We need the cover for the back of a freezer's machine base. It lets the condenser fan's warm air out and keeps fingers from live and moving parts.

Datum: the middle of the base's lower edge, on its rear face.
- Two corner posts start 415 mm either side of the datum. Their screw holes are 426 mm out, at heights of 50, 183 and 316 mm, for 4.8 mm tapping screws.
- The cabinet's floor is 363 mm up.
- On one side a mains inlet begins 453 mm out and must stay free.
- The deck's edge closes the lowest 28 mm.

The fan blows through a 215 mm round opening; the free outlet area must be at least 1.5 times that. A 12 mm test finger must not pass. The room is dry, with the odd knock from a trolley. Quantity: 2,000 a year.

The panel is a flat sheet with many openings, so I laser-cut it from 1.2 mm DC01 steel and powder-coat it. It needs no bend, because six screws hold it flat against the posts.

At 874 x 359 mm it laps each post by 22 mm, stops 4 mm below the cabinet's floor and leaves 16 mm beside the mains inlet.

The fan's opening is 363 cm². I cut 117 slots of 70 x 8 mm, nine across and thirteen high, which give 639 cm², or 1.76 times as much. An 8 mm slot stops the 12 mm finger. Webs of 10 and 12 mm keep the sheet in one stiff piece. The slots span 710 mm, so none is blocked by a post. The screw holes are 6 mm, which gives 0.6 mm of play each way for posts that are slightly out of place.

The part in CadQuery (millimetres):

```python
"""Rear panel. The origin is the middle of its outer face, 179.5 mm above the brief's datum; y points up and z into the base.
The heights in POST_HOLES count from the room's floor, which is BASE_Z below the datum."""

import cadquery as cq

BASE_Z = 62
COVER_W = 874
COVER_H = 359
COVER_T = 1.2
POST_HOLES = [(s * 426, z) for s in (-1, 1) for z in (112, 245, 378)]
REAR_SCREWS = [(x, z - BASE_Z - COVER_H / 2) for x, z in POST_HOLES]
OUTLET, OUTLET_PITCH, OUTLET_COUNT = (70, 8), (80, 20), (9, 13)  # air slots in the rear panel

result = (
    cq.Workplane("XY")
    .box(COVER_W, COVER_H, COVER_T, centered=(True, True, False))
    .faces(">Z")
    .workplane(origin=(0, 0, 0))
    .rarray(*OUTLET_PITCH, *OUTLET_COUNT)
    .slot2D(*OUTLET)
    .cutThruAll()
    .faces(">Z")
    .workplane(origin=(0, 0, 0))
    .pushPoints(REAR_SCREWS)
    .hole(6)
)
```
